This body joins a brace's crank to its ratcheting spindle. Origin: spindle axis, at the wheel's middle. X runs along the crank arm, Z toward the bit.

- Wheel: 25 mm across, 8.5 mm wide.
- Spindle: 13.94 mm journal, supported on both sides of the wheel. Its thrust washer lies at Z = 19.5.
- Two pawls, 8.6 mm thick, on 3 × 20 mm dowels at X = 14.5, Y = ±8.25. Their thumb lobes reach Y = ±16.5 and must stay exposed.
- Follower bar: 25.5 × 8.6 × 2 mm, its wheel-side face at X = 18.9; it backs off 1.5 mm. A 7.1 mm coil spring behind it rests on the rod's end at X = 33.
- Crank rod: 12.515 mm seat from X = 33 to 56, light press fit; 4 mm cross pin at X = 47.5, along Z.
- Loads: 25 N m drive, 2.1 kN on a pawl dowel, 300 N thrust.
- 5,000 a year, at low cost.

Milling this from solid would be slow, so it is sand-cast in ductile iron, with oval sections that blend into the socket. Only the bores, slot and faces are cut.

A 9 mm slot takes wheel, pawls and bar. Its floor at X = 23 leaves the bar 2.1 mm to back off. The cheeks carry the spindle in 14 mm bores. The front one grows into a boss 25.5 mm across that ends at the washer, which makes that bearing 15 mm long on the side where the bit pulls.

The pawl dowels press into 2.98 mm holes. Each cheek is about 5.4 mm thick there, so the bearing stress is 2,130/(2 × 3 × 5.4) = 66 MPa. Flat sides 26.5 mm apart leave the thumb lobes standing out by about 3 mm.

A 7.4 mm bore guides the spring. The socket has a 2.25 mm wall just behind its short lead-in for pressing.

CAD program (CadQuery, mm):

```python
"""Ratchet housing."""

import cadquery as cq

ROD_END = 33
SOCKET_D = 12.5
CHEEK_W, BOSS_D, BOSS_L, BOSS_R = 26.5, 25.5, 19.5, 3
SOCKET_L, SOCKET_PIN_AT, SOCKET_LEAD = 56, 47.5, 0.3
ARM = [(-18, 36, 23), (0, 36, 23), (14, 35, 22.5), (28, 27, 21), (42, 20.5, 19), (SOCKET_L, 17, 17)]
SLOT_W, SLOT_FLOOR = 9, 23
SPINDLE_D = 14
SOCKET_PIN_D = 4
PIN_GRIP = 0.02  # undersize dowel reamers
PIVOT = cq.Vector(14.5, 8.25)
PAWL_PIN_D = 3
HEEL = 4.4
GUIDE_D = 7.4
BAR_AT = PIVOT.x + HEEL


def make_housing_body(stock=0):
    """The solid casting, with stock on the end of the boss only; the socket's end gets none."""
    sections = [
        cq.Workplane("YZ", origin=(place, 0, 0)).ellipse(wide / 2, thick / 2, rotation_angle=180).val()
        for place, wide, thick in ARM
    ]
    arm = cq.Workplane(obj=cq.Solid.makeLoft(sections))
    boss = cq.Workplane("XY").cylinder(BOSS_L + stock, BOSS_D / 2, centered=(True, True, False))
    # the seam where the boss meets the arm
    seam = cq.selectors.BoxSelector((-BOSS_D, -BOSS_D, 1), (BOSS_D, BOSS_D, BOSS_L - 1), boundingbox=True)
    body = arm.union(boss).edges(seam).fillet(BOSS_R)
    outline = (  # flat sides and round end
        cq.Workplane("XY")
        .center(SOCKET_L, 0)
        .slot2D(2 * SOCKET_L + CHEEK_W, CHEEK_W)
        .extrude(CHEEK_W, both=True)
    )
    return body.intersect(outline)


slot = cq.Workplane("XY").box(2 * CHEEK_W, 2 * CHEEK_W, SLOT_W).translate((SLOT_FLOOR - CHEEK_W, 0, 0))

housing = (
    make_housing_body()
    .cut(slot)
    .copyWorkplane(cq.Workplane("XY", origin=(0, 0, BOSS_L)))
    .pushPoints([(0, 0)])
    .hole(SPINDLE_D)
    .pushPoints([(PIVOT.x, PIVOT.y), (PIVOT.x, -PIVOT.y)])
    .hole(PAWL_PIN_D - PIN_GRIP)
    .pushPoints([(SOCKET_PIN_AT, 0)])
    .hole(SOCKET_PIN_D)
    .copyWorkplane(cq.Workplane("YZ", origin=(SOCKET_L, 0, 0)))
    .pushPoints([(0, 0)])
    .cboreHole(GUIDE_D, SOCKET_D, SOCKET_L - ROD_END, SOCKET_L - BAR_AT)
    .faces(">X")
    .edges(cq.selectors.RadiusNthSelector(0))
    .chamfer(SOCKET_LEAD)
)

result = housing.mirror("XZ")
```
